Lower half of a cold chamber's hinged lid. Millimetres from the middle of the hinge axis, x rightward.
- Hinge lugs: x ±128, 8 thick, 46 wide at the root, on a deck 22 below. Opening 90°.
- Blocks inside the rear, M5: hinges x ±114.5, 10 and 52 up; gas spring x -192.5, 45 and 75 up.
- Spring: 150 N, 15 thick, x -176; foot 120 in front at axis height, on an 8 thick lug at x -189.
- Gasket: 6 high, 298 to 326 square, squeezed by a third. Liner: 292 flange, 220 hollow. Both centred 205 in front.
- Console: rear face 388 in front, top 74 up.
- Latch: 10 square bolt, x -160, axis height, tip 378 in front; strike plate 2 thick, M4 screws 44 apart.
- Top skin: 405 wide, joining 425.5 in front, 79 up, and 18 behind, 88 up.
- Unlocked, it rises: spring 8 N m at its rated 150 N, which holds with the rod out, and about 9.6 with the lid shut, since the gas then pushes a fifth harder; other lid parts 3.8, hinge friction up to 2.1 (washers on both faces of each lug, pressed by 225 N, at a coefficient of 0.3).
- 300 yearly.

The pan carries hinges, spring and strike plate, yet must be light. Folded from 2 mm aluminium it weighs 0.96 kg, centred 197 mm in front of the axis: 1.9 N m, or 5.7 with the rest and up to 7.8 with the hinges' friction, against the spring's 9.6 with the lid shut, which leaves 1.8 to lift it. In steel it would take 5.4, or up to 11.3 in all, and the lid would not rise.

The rear corner is rolled to 18 mm about the hinge axis, so it stays 4 mm above the deck at every angle. The floor at that height squeezes the gasket by 2 mm.

The front step stands 7 mm behind the console, which leaves room for the strike plate. The bolt reaches 3 mm past the step's face, hence a window of 16 x 14 mm. A 276 mm opening leaves the liner an 8 mm border for glue.

Slots for the lugs are 12 mm wide and climb 20 mm above the axis, because the lugs swing into the rear wall as the lid opens. The spring's slot, 19 mm wide, runs back into the roll likewise.

CAD program (build123d, mm):

```python
"""Lid pan. y runs rearward and z up; the hinge axis lies at y = 205, z = 342."""

from build123d import *

LOW = (Align.CENTER, Align.CENTER, Align.MIN)
UP = (0, 0, 1)
RIGHT = (1, 0, 0)
FRONT = (0, -1, 0)
REAR = (0, 1, 0)
SIDES = (-1, 1)
CLEAR = {3: 3.4, 4: 4.5, 5: 5.5, 6: 6.6}
CLINCH = {4: 5.4, 5: 6.4, 6: 8.7}
WIDTH = 405
SKIN = 1.5
DECK_Z = 320
DECK_FRONT = -183
LID_FRONT = -222
LID_BACK = 223
LID_TOP = 450
LID_GAP = 4
LID_R = 18
LIP_Z = 421
LID_Z, LID_STEP, LID_SEAM = DECK_Z + LID_GAP, DECK_FRONT + 7, LID_TOP - 20
PAN_LINE = [(LID_FRONT + SKIN, LIP_Z), (LID_STEP, LIP_Z), (LID_STEP, LID_Z), (LID_BACK, LID_Z), (LID_BACK, LID_SEAM)]  # step behind the console
PAN_T = 2
PAN_RADII = [PAN_T, 2 * PAN_T, LID_R]
HINGE_Y, HINGE_Z = LID_BACK - LID_R, LID_Z + LID_R
LUG_X = 128
LUG_T = 8
RUB_T = 2
PIVOT_X, PIVOT_T = LUG_X - LUG_T / 2 - RUB_T, 15
PIVOT_SCREWS = (10, 52)  # above the hinge; the lower takes the gas spring's thrust close to the stiff roll
OPENING = 276
OPENING_R = 65
STRUT_X = -176
STRUT_ARM = 60
STRUT_REACH = 120
BALL_RISE = 9
STRUT_TOP, STRUT_FOOT = Vector(STRUT_X, HINGE_Y, HINGE_Z + STRUT_ARM), Vector(STRUT_X, HINGE_Y - STRUT_REACH, HINGE_Z)
STRUT_LUG, ANCHOR_X, ANCHOR_SCREWS = (STRUT_X - BALL_RISE - LUG_T / 2, STRUT_FOOT.Y), STRUT_X - BALL_RISE - PIVOT_T / 2, (-15, 15)
BLOCK_HOLES = [(side * (PIVOT_X - PIVOT_T / 2), LID_BACK, HINGE_Z + z) for side in SIDES for z in PIVOT_SCREWS] + [(ANCHOR_X, LID_BACK, STRUT_TOP.Z + z) for z in ANCHOR_SCREWS]
LOCK_AT = (-160, HINGE_Z)
BOLT = 10
LOCK_HOLES = [(-22, 0), (22, 0)]
STRIKE = Plane((LOCK_AT[0], LID_STEP, LOCK_AT[1]), RIGHT, FRONT).location


def at(point, way, across=None):
    return Plane(point, x_dir=across, z_dir=way).location


def strip(corners, t, radii=None):
    """Section of bent sheet: corners and radii lie on one face, the metal to its left."""
    with BuildSketch() as section:
        with BuildLine():
            FilletPolyline(*corners, radius=radii or 2 * t)
            offset(amount=t, side=Side.LEFT)
        make_face()
    return section.sketch


def holes(points, d, deep, way=UP):
    """Holes in the piece in hand, to that depth on both sides of each point."""
    with Locations(*[at(p, way) for p in points]):
        Cylinder(d / 2, 2 * deep, mode=Mode.SUBTRACT)


with BuildPart() as pan:
    with BuildSketch(Plane.YZ):
        add(strip(PAN_LINE, PAN_T, PAN_RADII))
    extrude(amount=WIDTH / 2, both=True)
    with BuildSketch(Plane.XY.offset(LID_Z)):
        RectangleRounded(OPENING, OPENING, OPENING_R)
    extrude(amount=PAN_T, mode=Mode.SUBTRACT)
    with Locations(*[(side * LUG_X, HINGE_Y - 32, HINGE_Z + 20) for side in SIDES]):  # slots for the lugs
        Box(LUG_T + 4, 60, 60, align=(Align.CENTER, Align.MIN, Align.MAX), mode=Mode.SUBTRACT)
    with BuildSketch(Plane.YZ.offset(STRUT_X)):  # slot for the gas spring and its lug
        Polygon((STRUT_FOOT.Y - 25, LID_Z), (HINGE_Y + 15, LID_Z), (HINGE_Y, HINGE_Z), (STRUT_FOOT.Y - 25, HINGE_Z), align=None)
    extrude(amount=9.5, both=True, mode=Mode.SUBTRACT)
    with Locations((*STRUT_LUG, LID_Z)):
        Box(LUG_T + 7, 50, PAN_T, align=LOW, mode=Mode.SUBTRACT)
    holes(BLOCK_HOLES, CLEAR[5], PAN_T, REAR)
    with BuildSketch(Plane(STRIKE)):
        Rectangle(BOLT + 6, BOLT + 4)
        with Locations(*LOCK_HOLES):
            Circle(CLINCH[4] / 2)
    extrude(amount=-PAN_T, mode=Mode.SUBTRACT)

result = pan.part
```
